We need a foot for the satellite antenna's mast on a spraying drone: one per craft, 300 a year.

It sits on a horizontal arm tube, 40 mm outside with a 1.5 mm aluminium wall, which must not be drilled. Measured from the craft's centre, the tube is free between 245 and 305 mm, except that an 8 mm hose runs along its rear side, at the height of its axis. The mast is an 8 mm round bar that stands upright over the tube's axis. It has an M3 thread across it, 6 mm from its lower end, and that screw has to fix the mast's heading, because the antenna holds the compass. The antenna weighs 45 g and sits about 105 mm up the mast.

The craft shakes at up to 137 Hz and is hosed down daily. The fitter must be able to turn the foot upright on the tube and then lock it.

The tube can't be drilled, so the foot grips it by friction: a split ring bored 40.05 mm, with about 2.5 mm of wall, closed by one M3 screw through two 5.5 mm ears. The 3 mm slit gives the ring room to close on the tube. Loosened, it turns until the mast is upright. The ears must point to the craft's front, because on the rear side they would hit the hose.

I mill the outline from 14 mm flat bar in 6061. Everything but the mast's socket and the screw holes is then one profile, and those are drilled on edge in a jig.

The socket is 8.05 mm wide and 12 mm deep, in a post that ends 42 mm above the tube's axis. The 14 mm thickness leaves 3 mm of metal beside the bore. A 3.1 mm hole through one wall only, 6 mm down, takes the mast's cross screw. Tightening it draws the mast hard against that wall, which removes the play and sets the heading.

The model, in OpenSCAD:

```openscad
// Mast clamp. The tube's axis is z, with z = 0 in the middle of the thickness; up is +y, and the ears point to +x, the craft's front.

$fn = 180;

CLEAR_3 = 3.4;
CLOSE_3 = 3.1;  // close hole, for a cross screw that sets a heading
LEAD_IN = 0.5;
TUBE_D = 40;
MAST_D = 8;
MAST_FOOT = 42;
MAST_CLAMP_T = 14;
MAST_EAR = 27;
MAST_SOCKET = 12;
MAST_PLAY = 0.05;
eps = 0.01;

// The countersink at the mouth of a bore that runs down from z = 0.
module lead_in(d, size = LEAD_IN) {
    translate([0, 0, -size])
        cylinder(h = size + eps, r1 = d / 2, r2 = d / 2 + size + eps);
}

CLAMP_BORE = TUBE_D + 0.05;
MAST_SLIT = 3;
MAST_EAR_T = 5.5;
FILLET = 3.5;

module mast_clamp_outline() {
    ear_w = MAST_SLIT + 2 * MAST_EAR_T;
    offset(r = -FILLET) offset(delta = FILLET) {
        circle(TUBE_D / 2 + 2.5);
        translate([-MAST_CLAMP_T / 2, 0]) square([MAST_CLAMP_T, MAST_FOOT]);
        translate([0, -ear_w / 2]) square([MAST_EAR + 4, ear_w]);
    }
}

// The hollow for one end of the mast, down from z = 0, with its screw's hole toward +x.
module mast_socket() {
    translate([0, 0, -MAST_SOCKET])
        cylinder(h = MAST_SOCKET, d = MAST_D + MAST_PLAY);
    lead_in(MAST_D + MAST_PLAY);
    translate([0, 0, -MAST_SOCKET / 2])
        rotate([0, 90, 0])
            cylinder(h = MAST_CLAMP_T / 2 + eps, d = CLOSE_3);
}

difference() {
    linear_extrude(MAST_CLAMP_T, center = true)
        difference() {
            mast_clamp_outline();
            circle(d = CLAMP_BORE);
            translate([0, -MAST_SLIT / 2]) square([TUBE_D, MAST_SLIT]);
        }
    translate([0, MAST_FOOT, 0])
        rotate([90, 0, 180])
            mast_socket();
    for (side = [1, -1])
        translate([MAST_EAR + 0.5, 0, 0])
            rotate([-90 * side, 0, 0])
                cylinder(h = TUBE_D, d = side > 0 ? CLEAR_3 : 3);
}
```
